This piece guides a drive tray's left side and carries two light pipes. Datum, mm: x centreline, y back of the front cage, z underside.

- Bay guide: face at x -54, takes an edge from z 3.7 to 19.3, back to y 164.
- Pan wall: outer face x -51.6, cut down to z 5.6 ahead of y 3.2 to clear a foot; five fingers, up to z 17.6, shut the pipes in. Rivets, 2 mm, at z 7.2, y 42.8 and 112; 3.8 heads ending at x -52.8.
- Drive screws: flat heads 7.1 x 82°, z 7.2, y 19.4, 33.9, 121, 135.5, flush.
- Pipes: 1.2 wide, 2 high, at z 11.95 and 15.65, widening outward to 1.95 behind y 158. They cross y 0 at x -51.5; their 2 mm square front ends thread through. Each has a 3 x 1.2 peg at y 128 on its outer edge, to be staked, and a 0.5 gate stub at y 68.75, facing the other pipe.
- Cage: 0.6 plate, 3.4 hole at x -47.4, z 16.5, pulled with 22 N.

300,000 yearly.

Grooves, countersinks and a foot in a strip about 2 mm thick call for a casting: zinc, hot-chamber, with 1 degree of draft. The rail is 2.1 thick and runs 0.3 mm clear of the guide.

Two grooves, 2.2 high and 1.3 deep, hold the pipes and leave 0.8 of wall outside. The rib between them is 1.5 thick and keeps the two lights apart. At the gate stubs, pockets thin it to 0.7, but it stays closed. Windows at y 128 widen outward, so that a staked peg cannot pull back.

Notches 0.8 deep let the short rivets reach.

At the front a foot, 2.2 thick, turns inward behind the cage. Its cast stud goes through the 3.4 hole and is peened. Two eyes let the pipes through and leave about 8 mm of the foot's height, so 22 N at 3.4 mm from the fillet gives about 12 MPa.

The model, in FreeCAD:

```python
"""Left rail."""

import math

import FreeCAD as App
import Part
from FreeCAD import Vector

SHEET = 0.6
FILM_T = 0.25
INSIDE = 51  # half the room for a drive 101.6 wide (SFF-8301)
WALL_X = INSIDE + SHEET
WALL_FRONT = 0.2
DRIVE_END, INTERPOSER, DRIVE_Z = 164, 14.5, SHEET + FILM_T
DRIVE_SINK, DRIVE_CONE = 7.1, 82  # a 6-32 x 3/16 flat head (ASME B18.6.3) lies flush
WALL_HOLE = {-1: 4.3, 1: 5.2}  # the right rail is so thin that the head's cone reaches into the pan's wall
HOLE_Z = DRIVE_Z + 6.35
DRIVE_HOLES = [(DRIVE_END - shift - 28.5 - span, HOLE_Z) for shift in (0, INTERPOSER) for span in (0, 101.6)]
RIGHT_FACE = 52.8
LEFT_RAIL = 53.7
RAIL_TOP = 19.3
LEFT_LOW = 3.7
RAIL_DRAFT = 1
NOTCH_W = 6.6
NOTCH_TOP = 10.1
RAIL_BEVEL = 0.6
TIP_SLOT, TIP_SLOT_Y, TIP_SLOT_Z = (3.8, 0.8), 159.2, {-1: (6.8, 18), 1: (3.5, 8.2)}
RIVETS = {-1: [(42.8, HOLE_Z), (112, HOLE_Z)], 1: [(27, 5.7), (143, 5.7)]}
RIVET_HOLE = 2.1
RIVET_HEAD = 3.8
PIPE = 2
PIPE_Z = 2.25
PIPE_PLAY = 0.1
RUN_Z = 1.85
GROOVE_X = -52.9
INLET_Y = 158
PEG_Y, PEG_L, PEG_H, PEG_HEAD = 128, 3, 1.2, 4.4  # the pipes' pegs in the left rail's windows
GATE_POCKET, GATE_WEB = 6, 0.7  # a pocket on each side of the rib between the grooves clears a pipe's gate vestige of 0.5
FOOT_T, FOOT_END, FOOT_R, FOOT_LOW, EYE_X = 2.2, 45, 0.8, {-1: 6, 1: 11}, -50.2  # each rail's foot on the cage's back; the left has the pipes' eyes
STUD_X = 47.4
STUD_Z = 16.5
STUD_HOLE = 3.4
STUD_HEAD = (4.4, 0.7)
CAGE_H = 13.2
MID = SHEET + CAGE_H
FRONT = -26.5

YZ = App.Rotation(Vector(1, 1, 1), 120)  # u along y, v along z, depth along x
XZ = App.Rotation(Vector(1, 0, 0), 90)  # u along x, v along z, depth along -y


def outline(corners):
    """A closed wire around the corners (u, v, radius), rounded where the radius is not 0."""
    points = [Vector(u, v, 0) for u, v, _ in corners]
    bends = []
    for i, corner in enumerate(points):
        radius = corners[i][2]
        before = (points[i - 1] - corner).normalize()
        after = (points[(i + 1) % len(points)] - corner).normalize()
        half = before.getAngle(after) / 2
        reach = radius / math.tan(half)
        middle = corner + (before + after).normalize() * (radius / math.sin(half) - radius)
        bends.append((corner + before * reach, middle, corner + after * reach))
    edges = []
    for i, bend in enumerate(bends):
        if corners[i][2]:
            edges.append(Part.Arc(*bend).toShape())
        edges.append(Part.LineSegment(bend[2], bends[(i + 1) % len(bends)][0]).toShape())
    return Part.Wire(edges)


def rounded(u0, u1, v0, v1, radius=0):
    """A rectangle, with rounded corners if a radius is given."""
    return outline([(u0, v0, radius), (u1, v0, radius), (u1, v1, radius), (u0, v1, radius)])


def between(start, near, far, depth):
    """Lofts from the wire near, on the placement start, to the wire far at depth."""
    far.translate(Vector(0, 0, depth))
    solid = Part.makeLoft([near, far], True, True)
    solid.Placement = start
    return solid


def drafted(start, bounds, depth, radius=0, taper=-RAIL_DRAFT):
    """Draws a rectangle (u0, u1, v0, v1) from the placement start; a negative taper widens it."""
    u0, u1, v0, v1 = bounds
    inset = abs(depth) * math.tan(math.radians(taper))
    far = rounded(u0 + inset, u1 - inset, v0 + inset, v1 - inset, radius - inset if radius else 0)
    return between(start, rounded(*bounds, radius), far, depth)


def centred(u, v, length, height):
    return u - length / 2, u + length / 2, v - height / 2, v + height / 2


def side_face(inset=0, front=WALL_FRONT):
    """The rail's outline (y, z), moved inward by inset."""
    front, end, low, top = front + inset, DRIVE_END - inset, LEFT_LOW + inset, RAIL_TOP - inset
    shift = inset * math.tan(math.radians(22.5))
    return outline(
        [
            (front, low, 0),
            (DRIVE_END - 2 - shift, low, 1 - inset),
            (end, LEFT_LOW + 2 + shift, 1 - inset),
            (end, top, 0.5 - inset),
            (front, top, 0),
        ]
    )


def foot(side, root, inner):
    """A rail's foot, from x = root inward, with a fillet to the rail's inner face and its stud as peened.

    It stands above the rail's top, to be trimmed with the rail.
    """
    (head, high), end = STUD_HEAD, side * FOOT_END
    shank = Part.makeCylinder(STUD_HOLE / 2, SHEET, Vector(side * STUD_X, 0, STUD_Z), Vector(0, -1, 0))
    peened = Part.makeCylinder(head / 2, high, Vector(side * STUD_X, -SHEET, STUD_Z), Vector(0, -1, 0))
    rim = [edge for edge in peened.Edges if edge.BoundBox.YMax < -SHEET - high / 2]
    peened = peened.makeFillet(high - 0.2, rim)
    profile = outline(
        [
            (root, 0, 0),
            (end, 0, 0),
            (end, FOOT_T - 0.1, 0),
            (inner, FOOT_T, FOOT_R),
            (inner, 2 * FOOT_T, 0),
            (root, 2 * FOOT_T, 0),
        ]
    )
    profile = Part.Face(profile).extrude(Vector(0, 0, RAIL_TOP + 1))
    start = App.Placement(Vector(root, 0, 0), YZ)
    block = drafted(start, (-1, 2 * FOOT_T, FOOT_LOW[side], 2 * RAIL_TOP), end - root, taper=RAIL_DRAFT)
    return block.common(profile).fuse([shank, peened])


def countersunk(x, y, z, hole, head, angle):
    """A countersunk hole's room, from its head at x inward."""
    start, along = Vector(x, y, z), Vector(1, 0, 0)
    cone = Part.makeCone(head / 2, 0, head / 2 / math.tan(math.radians(angle / 2)), start, along)
    return Part.makeCylinder(hole / 2, 5, start, along).fuse(cone)


GATE_Y = (FRONT + DRIVE_END) / 2  # the pipes are gated half-way between their polished ends

inner, outer, groove = -WALL_X, -LEFT_RAIL, PIPE + 2 * PIPE_PLAY
parting = App.Placement(Vector(GROOVE_X, 0, 0), YZ)
inward, outward = inner - GROOVE_X, outer - GROOVE_X
draft = math.tan(math.radians(RAIL_DRAFT))

# the foot and the rail's inner half share one drafted outline
wall = drafted(parting, (WALL_FRONT, DRIVE_END + 1, 0, 2 * RAIL_TOP), inward, taper=RAIL_DRAFT)
rail = foot(-1, GROOVE_X, inner).fuse(wall).removeSplitter()
reach = -FOOT_END - GROOVE_X
rail = rail.common(between(parting, side_face(0, -FOOT_T), side_face(reach * draft, -FOOT_T), reach))
rail = rail.fuse(between(parting, side_face(), side_face(abs(outward) * draft), outward)).removeSplitter()

# the pipes' ways through the left foot
for way in (-1, 1):
    edges = sorted(MID + way * z for z in (RUN_Z - PIPE / 2 - PIPE_PLAY, PIPE_Z + PIPE / 2 + PIPE_PLAY))
    start = App.Placement(Vector(0, FOOT_T + FOOT_R, 0), XZ)
    rail = rail.cut(drafted(start, (GROOVE_X, EYE_X, *edges), FOOT_T + FOOT_R))

bevel = Part.makePolygon(
    [
        Vector(outer, 0, 0),
        Vector(outer + RAIL_BEVEL + WALL_FRONT, 0, 0),
        Vector(outer, RAIL_BEVEL + WALL_FRONT, 0),
        Vector(outer, 0, 0),
    ]
)
rail = rail.cut(Part.Face(bevel).extrude(Vector(0, 0, RAIL_TOP + 1)))

for way in (-1, 1):  # groove, inlet, gate pocket and peg window of each light pipe
    z, peg = MID + way * RUN_Z, MID + way * (RUN_Z + (PIPE + PEG_H) / 2)
    rail = rail.cut(drafted(parting, (FOOT_T + FOOT_R / 2, DRIVE_END + 1, z - groove / 2, z + groove / 2), inward))
    rail = rail.cut(drafted(parting, (INLET_Y, DRIVE_END + 1, z - groove / 2, z + groove / 2), outward))
    gate = (GATE_Y - GATE_POCKET / 2, GATE_Y + GATE_POCKET / 2, *sorted((MID + way * GATE_WEB / 2, z)))
    rail = rail.cut(drafted(parting, gate, inward, 0.5))
    for length, depth in ((PEG_L, inward), (PEG_HEAD, outward)):
        rail = rail.cut(drafted(parting, centred(PEG_Y, peg, length + 2 * PIPE_PLAY, PEG_H + 2 * PIPE_PLAY), depth))

for y, _ in DRIVE_HOLES + RIVETS[-1]:  # notches that sink the heads
    rail = rail.cut(drafted(parting, (y - NOTCH_W / 2, y + NOTCH_W / 2, 0, NOTCH_TOP), outward, 1.2))

for z in TIP_SLOT_Z[-1]:
    for depth in (inward, outward):
        rail = rail.cut(drafted(parting, centred(TIP_SLOT_Y, z, *TIP_SLOT), depth))

for y, z in DRIVE_HOLES:
    rail = rail.cut(countersunk(outer, y, z, WALL_HOLE[-1], DRIVE_SINK, DRIVE_CONE))
for y, z in RIVETS[-1]:
    head = RIVET_HEAD - 2 * (GROOVE_X + RIGHT_FACE)  # the same rivet as on the right
    rail = rail.cut(countersunk(GROOVE_X, y, z, RIVET_HOLE, head, 90))

result = rail.removeSplitter()
Part.show(result)
```
